The last pinion in a small servo drives the output gear and is the most loaded one. Heights in millimetres from its lower end, which turns on the gear below.
- Runs on a fixed, hardened 1.0 pin.
- Carries a pressed-on aluminium wheel from 0.2 to 1.2: bore 2.1, eight grooves 0.52 wide to diameter 2.6.
- Drives a 31-tooth brass gear at 3.875:1: module 0.3, 20 degrees, shift -0.45, tips 9.7, face 1.55 to 4.55, centres 5.85.
- Lid above at 5.6.
- A neighbouring wheel's tips pass 1.0 from this axis, and can float up to height 0.05.
- 41 mN m at stall, 14 lasting; 335 rpm.
- We make 100,000 a year.

At stall the teeth carry up to 41 / 1.2 = 34 N, friction included. Over the 3.0 mm face that is about 200 MPa at a root 0.47 mm thick, and the pressure on the flanks is harder still. So the pinion is hard-drawn phosphor bronze, turned and hobbed, which also runs well on the hardened pin. The bore is 1.03 mm.

It has 8 teeth with a shift of +0.45. They are full size from 1.2 to 5.4 mm, so they cover the output gear's face wherever the end play of 0.2 mm lets the pinion sit.

The lower end needs care, because the neighbouring wheel can rise level with it. The first 0.2 mm is therefore a plain round nose, 1.8 mm across, which those tips clear by 0.1. The turned-down teeth that fit the wheel's grooves begin only above it, inside the wheel.

The model, in build123d:

```python
"""Pinion C."""

import math
from build123d import *

DECK_TOP = 15.7
MODULE = 0.3
PINION_TEETH, WHEEL_TEETH, SHIFT = 8, 31, 0.45
BACKLASH = 0.01
CENTRES = MODULE * (PINION_TEETH + WHEEL_TEETH) / 2
PINION_D = 3.22
OUTPUT_X = 5.65
PIN_X = OUTPUT_X - CENTRES
END_PLAY = 0.2
RUNNING_PLAY = 0.03
GEAR_PIN_D = 1.0
PIN_PAD_Z = 24.0
STEM_D = 1.29  # the sensor's stem, which carries gear B and the output gear's lower end
WHEEL_FACE = 1.0
WHEEL_GAP = 0.35
STUB_D, NOSE_D, NOSE_L = 2.5, 1.8, 0.2  # a pinion's turned-down teeth and its thrust nose
WHEEL_A_Z, WHEEL_B_Z, WHEEL_C_Z, OUTPUT_Z = [DECK_TOP + NOSE_L + k * (WHEEL_FACE + WHEEL_GAP) for k in range(4)]
GEARS = {
    "A": dict(x=PIN_X, z=WHEEL_A_Z, nose=NOSE_L, plain=0, top=WHEEL_C_Z - NOSE_L, bore=GEAR_PIN_D + RUNNING_PLAY),
    "B": dict(x=OUTPUT_X, z=WHEEL_B_Z, nose=0, plain=0, top=OUTPUT_Z, bore=STEM_D + RUNNING_PLAY),
    "C": dict(x=PIN_X, z=WHEEL_C_Z, nose=NOSE_L, plain=NOSE_L, top=PIN_PAD_Z - END_PLAY, bore=GEAR_PIN_D + RUNNING_PLAY),
}


def polar(radius, degrees):
    return radius * math.cos(math.radians(degrees)), radius * math.sin(math.radians(degrees))


def tooth_outline(teeth, shift, tip_d, backlash=BACKLASH):
    """Involute teeth of 20 degrees, with one tooth on +x."""
    angle = math.radians(20)
    base = MODULE * teeth / 2 * math.cos(angle)
    tip, root = tip_d / 2, MODULE * (teeth / 2 - 1.25 + shift)

    def half(radius):
        roll = math.acos(min(base / radius, 1))
        thick = (math.pi / 2 + 2 * shift * math.tan(angle) - backlash / MODULE) / teeth
        return math.degrees(thick + math.tan(angle) - angle - math.tan(roll) + roll)

    edges, pitch = [], 360 / teeth
    for middle in (k * pitch for k in range(teeth)):
        for side in (-1, 1):
            edges.append(Edge.make_three_point_arc(*(polar(r, middle + side * half(r)) for r in (base, (base + tip) / 2, tip))))
            edges.append(Edge.make_line(*(polar(r, middle + side * half(base)) for r in (root, base))))
        edges.append(Edge.make_three_point_arc(*(polar(tip, middle + side * half(tip)) for side in (-1, 0, 1))))
        edges.append(Edge.make_three_point_arc(*(polar(root, middle + a) for a in (half(base), pitch / 2, pitch - half(base)))))
    outline = Face(Wire(edges))
    return outline if outline.normal_at().Z > 0 else -outline


def pinion_profile(name):
    """Radius and height along a pinion's blank: thrust nose, lead-in, stubs for the wheel, teeth."""
    g = GEARS[name]
    stub, tip, shoulder = STUB_D / 2, PINION_D / 2, g["nose"] + WHEEL_FACE
    nose = [(NOSE_D / 2, z) for z in sorted({0, g["plain"]})]
    return [*nose, (stub, g["plain"] + stub - NOSE_D / 2), (stub, shoulder), (tip, shoulder), (tip, g["top"] - g["z"] + g["nose"])]


name = "C"

*steps, (tip, shoulder), (_, length) = pinion_profile(name)
with BuildPart() as part:
    with BuildSketch():
        add(tooth_outline(PINION_TEETH, SHIFT, PINION_D))
    extrude(amount=length)
    with BuildSketch(Plane.XZ):
        Polygon((tip + 1, 0), (tip + 1, shoulder), *steps[::-1], align=None)
    revolve(axis=Axis.Z, mode=Mode.SUBTRACT)
    with Locations((0, 0, length)):
        Hole(GEARS[name]["bore"] / 2)

result = part.part
```
